This member runs lengthwise along each side of a patrol robot's chassis and carries the tops of two wheel dampers. Datum: its middle, x lengthwise, y outward from the outer face of the battery tub.

- Ends meet two cross members 25.4 mm wide, centrelines at x = ±310, all tops flush.
- The tub's sheet wall lies against the inner face from x = −140 to 140.
- Damper lugs sit at x = ±225 on a face at y = 25.4. The damper lines run at y = 17.4. Each pushes up with 205 N standing and 630 N at full travel.
- Four threaded bosses, 19 mm across, stand on top at x = ±35 and ±275, y = 12.7.
- An upright 6 × 45 mm dowel at x = 0, y = 12.7 must bring the lidar's bridge back to the same place after service.
- Outdoor use with road spray; 400 a year.

The dampers set the load and the neighbours set the width, so I take stock 25.4 mm square S235 tube with a 2 mm wall. Sawn square to 594.6 mm, it fits between the cross members and needs no end work.

The worst bending lies at a damper lug, between the tub's edge at 140 and the cross member at 310. Taken as a simple span, 630 N × 170 mm / 4 gives 27 N m. On a section modulus of about 1270 mm³ that is 21 MPa, far below yield. The damper line passes 4.7 mm from the tube's centre, so it twists the rail little.

Between its rounded edges the top is flat over 19.4 mm, which just seats the 19 mm bosses. The only hole is the 6 mm one for the dowel. It goes through both walls, which hold the pin upright at two heights, and it is reamed after welding, since weld heat moves the frame.

The model, in FreeCAD:

```python
"""Long rail, drawn on end: its length runs along z, and the upright dowel's hole along x.

The origin is the tube's centre, 12.7 outward from the tub's face.
"""

import FreeCAD as App
import Part
from FreeCAD import Vector

TUBE, TUBE_WALL, TUBE_R = 25.4, 2, 3  # square steel tube
CROSS_X = 310
RAIL_HALF = CROSS_X - TUBE / 2
BRIDGE_DOWEL = (6, 45)


def rounded_bar(size, radius, z0, z1):
    bar = Part.makeBox(size, size, z1 - z0, Vector(-size / 2, -size / 2, z0))
    return bar.makeFillet(radius, [e for e in bar.Edges if e.BoundBox.ZLength > (z1 - z0) / 2])


def square_tube(z0, z1):
    outside = rounded_bar(TUBE, TUBE_R, z0, z1)
    inside = rounded_bar(TUBE - 2 * TUBE_WALL, TUBE_R - TUBE_WALL, z0 - TUBE, z1 + TUBE)
    return outside.cut(inside)


rail = square_tube(-RAIL_HALF, RAIL_HALF)
hole = Part.makeCylinder(BRIDGE_DOWEL[0] / 2, 2 * TUBE, Vector(-TUBE, 0, 0), Vector(1, 0, 0))
rail = rail.cut(hole)

result = rail
Part.show(result)
```
